- Closes the underside of a child's bike saddle and hides the glued hem of its cover. Parents see it whenever they lift the bike.
- Datum: lowest point of the saddle board's underside, which curves lengthwise at a 370 mm radius.
- Hem: 0.8 mm thick, reaching 19 mm in from the saddle's edge. The panel is fixed to it.
- Saddle outline: egg-shaped, 95 mm behind to 77 mm ahead of the datum and 95 mm wide.
- Post: passes through the panel, 18 mm wide, from 32 mm behind to 53 mm ahead. The panel goes on last, over the post's foot.
- No load beyond knocks; splashes from the wheel. 20,000 a year.

With no load to carry, the panel only has to hold its curve and look finished. Plywood 3 mm thick, pressed to the saddle's curve, does both without springing away from the glue as a flat sheet would. It is then routed and varnished against splashes.

The outline follows the saddle's, 3.5 mm inside it, so the edge stays out of sight and away from legs. That leaves a band 15.5 mm wide on the hem for glue.

The post passes through a slot of 90 × 20 mm, centred 11 mm ahead of the datum. It has 1 mm to spare on each side and 2 to 3 mm at the ends, enough to slide the panel up the post without scraping the lacquer.

The part in CadQuery (millimetres):

```python
"""Saddle panel."""

from math import cos, radians, sin
import cadquery as cq

SADDLE_REAR, SADDLE_RADII, SADDLE_ANGLES = -95, (34, 135), (60, 123)  # plan
DISH_R = 370
COVER_T = 0.8
PANEL_T, PANEL_INSET = 3, 3.5  # a thin dark panel covers the hem
PANEL_SLOT, PANEL_SLOT_AT = (90, 20, 3.5), 11


def saddle_plan(grow=0):
    (rear, side), (a, b) = SADDLE_RADII, SADDLE_ANGLES
    nose = side + (rear - side) * sin(radians(a)) / sin(radians(b))

    # arc centres; the side arcs are centred across the middle line
    rear_x = SADDLE_REAR + rear
    side_x = rear_x + (side - rear) * cos(radians(a))
    side_y = (side - rear) * sin(radians(a))
    nose_x = side_x - (side - nose) * cos(radians(b))

    def on_arc(x, y, radius, angle):
        r, t = radius + grow, radians(angle)
        return x + r * cos(t), y + r * sin(t)

    start = on_arc(rear_x, 0, rear, 180 - a)
    middle = (a + b) / 2
    return (
        cq.Workplane("XY")
        .moveTo(*start)
        .threePointArc(on_arc(rear_x, 0, rear, 180), on_arc(rear_x, 0, rear, 180 + a))
        .threePointArc(
            on_arc(side_x, side_y, side, 180 + middle),
            on_arc(nose_x, 0, nose, 180 + b),
        )
        .threePointArc(on_arc(nose_x, 0, nose, 0), on_arc(nose_x, 0, nose, 180 - b))
        .threePointArc(on_arc(side_x, -side_y, side, 180 - middle), start)
        .close()
    )


def panel_outline(height):
    length, width, corner = PANEL_SLOT
    slot = (
        cq.Workplane("XY")
        .box(length, width, 2 * height)
        .edges("|Z")
        .fillet(corner)
        .translate((PANEL_SLOT_AT, 0, 0))
    )
    return saddle_plan(-PANEL_INSET).extrude(height, both=True).cut(slot)


low = -COVER_T - PANEL_T
high = -COVER_T

layer = (
    cq.Workplane("XZ")
    .center(0, DISH_R)
    .circle(DISH_R - low)
    .circle(DISH_R - high)
    .extrude(SADDLE_RADII[1], both=True)
    .intersect(panel_outline(SADDLE_RADII[1]))
)

result = layer
```
